- Job: close the wearer's side of an ankle pulley's guard while a torque arm swings through it.
- Datum: ankle axis, pulley mid-plane; x fore and aft, z up, y toward the leg. Millimetres.
- Outer half: meets this one at y 0. Its edge is a circle of radius 46.5 with tangents up to (±30.5, 86). It has M2 inserts at (±41.2, 28).
- Pulley rim: radius 42.5, to y 3.25. Its two pads reach radius 31.2 and y 12, and swing 40° each way, until they land on the stop horns with up to 30 N m.
- Torque arm: bolted to the pads, its near face at y 12.
- Upright: 20 square, from the axis up. Stop horns beside it reach radius 31.5 at their tips, z 36 at their roots, and y 10.
- Sheath brackets: to y 6.5, beside the upright above z 54.
- It is on the outside of the ankle and faces the wearer's own shoe, which knocks it as the foot goes in. Dry.
- 200 a year.

The torque arm decides the shape. Its pads sweep a circle of 31.2 mm radius, so the cover has a 67 mm round window, 2.3 mm clear of them. A slot runs up from it for the upright, with room for the stop horns.

What remains is a dished ring, open at the top, with two arms. It is 9.5 mm deep and so stays 2.5 mm off the arm's near face.

It hangs on the outer half's inserts by two M2 screws, whose heads are sunk out of the shoe's way. The arms above them stand free. A knock there bends the wall at the screws, so it is 2.4 mm thick within 15 mm of each, and 1.2 mm elsewhere.

PA12 powder printing gives this change of wall without tooling, and the nylon bends under a kick.

The window is a compromise: a finger can still touch the pulley's inner face through it, though not the cable. Worse, with the cover alone it can get between a pad and a stop horn, a gap that shuts from 19 mm at mid-swing to nothing, with 1.1 kN (30 N m at 27 mm). The cover cannot close this, as the pads pass through it. So the torque arm's designer is asked for a shield that swings with the arm: a half-disc of 0.8 mm aluminium sheet on its near face, 36 mm in radius, over the window above the pads, cut out round them and 22 mm wide round the pivot. A tongue 8 mm square runs down each side between pad and pivot, to glue it by. The shield reaches 2.5 mm past the round window and swings 1.7 mm off this cover, too close for a fingertip to get behind it. Without the shield the trap is open, and the ankle must not be powered.

The part in build123d (millimetres):

```python
"""Inner ankle cover."""

import math
from build123d import *

CLEAR = {2: 2.4, 3: 3.4, 4: 4.5, 5: 5.5}
GAP = 0.3
TUBE = 20
HORN_Z = (11, 34)
HORN_R = (23, 31.5)
BOLT_R = 27
COVER_R = 46.5
COVER_TOP_X = 30.5
COVER_TOP_Z = 86
COVER_HALF = 9.5
COVER_NOTCH = (15.5, 57)
ANKLE_COVER_T, COVER_BLEND = 1.2, 3.5
DOUBLER_T, DOUBLER_R = 2.4, 15  # the inner cover's arms stand free, so its wall is thicker round their screws
COVER_NUBS = [(-41.2, 28), (41.2, 28)]
CUT = Mode.SUBTRACT
STANDING = (Align.CENTER, Align.CENTER, Align.MIN)
BACK = (0, 1, 0)
PLUS_X = (1, 0, 0)


def facing(at, way):
    """A place whose z points the given way."""
    return Location(Plane(at, x_dir=BACK if abs(Vector(way).X) > 0.9 else Vector(way).cross(Vector(PLUS_X)).cross(Vector(way)), z_dir=way))


def polar(radius, angle):
    """(x, z) at an angle from straight up."""
    return radius * math.sin(math.radians(angle)), radius * math.cos(math.radians(angle))


def both_sides(half):
    return half + [(-p[0], *p[1:]) for p in reversed(half) if p[0]]


def rounded(corners):
    """The face inside corners (x, y) or (x, y, radius)."""
    points, arcs = [Vector(c[0], c[1]) for c in corners], []
    for k, corner in enumerate(corners):
        here, radius = points[k], corner[2] if len(corner) > 2 else 0
        a, b = (points[k - 1] - here).normalized(), (points[(k + 1) % len(points)] - here).normalized()
        half = math.radians(a.get_angle(b)) / 2
        reach = radius / math.tan(half)
        arcs.append((here + a * reach, here + (a + b).normalized() * (radius / math.sin(half) - radius), here + b * reach) if radius else (here,))
    edges = []
    for arc, following in zip(arcs, arcs[1:] + arcs[:1]):
        edges += [Edge.make_three_point_arc(*arc)] if len(arc) == 3 else []
        edges.append(Edge.make_line(arc[-1], following[0]))
    face = Face(Wire(edges))
    return face if face.normal_at().Z > 0 else -face


def block(xs, ys, zs, mode=Mode.ADD):
    """A box between two x, two y and two z, as a feature of the part being built."""
    with Locations(tuple(sum(v) / 2 for v in (xs, ys, zs))):
        Box(*(abs(v[1] - v[0]) for v in (xs, ys, zs)), mode=mode)


def boss(at, way, d, length, mode=Mode.ADD):
    with Locations(facing(at, way)):
        Cylinder(d / 2, length, align=STANDING, mode=mode)


def hole(at, way, d, depth):
    boss(at, way, d, depth, CUT)


def teardrop(inset, top):
    """The ankle cover's outline: a circle round the pulley, tapering up to the bracket."""
    corner = Vector(COVER_TOP_X, COVER_TOP_Z)
    angle = math.degrees(math.atan2(corner.X, corner.Y) + math.acos(COVER_R / corner.length))
    x, z = polar(COVER_R - inset, angle)
    end = x - (top - z) / math.tan(math.radians(angle))
    corners = [(-x, z), (-end, top), (end, top), (x, z)]
    return Face(Wire([Edge.make_three_point_arc((x, z), (0, inset - COVER_R), (-x, z)), *map(Edge.make_line, corners, corners[1:])]))


def keyhole(d, width, top):
    with BuildSketch() as sketch:
        Circle(d / 2)
        Rectangle(width, top, align=(Align.CENTER, Align.MIN))
    return sketch.sketch


def cover_dish(way, inset, top):
    with BuildPart() as part:
        extrude(Plane.XZ * teardrop(inset, top), amount=COVER_HALF - inset, dir=(0, way, 0))
        fillet([e for e in part.edges() if way * e.center().Y > COVER_HALF - inset - 0.1 and e.center().Z < top - 0.1], COVER_BLEND - inset)
    return part.part


def cover_half(way):
    """The dished half on that side of the pulley's plane."""
    top = COVER_TOP_Z - GAP
    with BuildPart() as part:
        add(cover_dish(way, 0, top))
        add(cover_dish(way, ANKLE_COVER_T, top + 1), mode=CUT)
        for x, z in COVER_NUBS:
            boss((x, 0, z), (0, way, 0), 7.4, 6)
        block((-COVER_NOTCH[0], COVER_NOTCH[0]), (-TUBE, TUBE), (COVER_NOTCH[1], top), CUT)
    return part.part


with BuildPart() as part:
    add(cover_dish(1, 0, COVER_TOP_Z))
    add(cover_dish(1, DOUBLER_T, COVER_TOP_Z + 1), mode=CUT)
    with BuildSketch(Plane.XZ):
        with Locations(*COVER_NUBS):
            Circle(DOUBLER_R)
    extrude(amount=-TUBE, mode=Mode.INTERSECT)
    add(cover_half(1))
    with BuildSketch(Plane.XZ):
        add(keyhole(2 * BOLT_R + 13, TUBE + 2 * GAP, COVER_TOP_Z))
        add(rounded(both_sides([(HORN_R[0], HORN_Z[0]), (HORN_R[0], HORN_Z[0] + 12), (TUBE / 2, HORN_Z[1] + 2)])))
    extrude(amount=-TUBE, mode=CUT)
    for x, z in COVER_NUBS:
        hole((x, 0, z), BACK, CLEAR[2], TUBE)
        hole((x, 4, z), BACK, 4.4, TUBE)

result = part.part
```
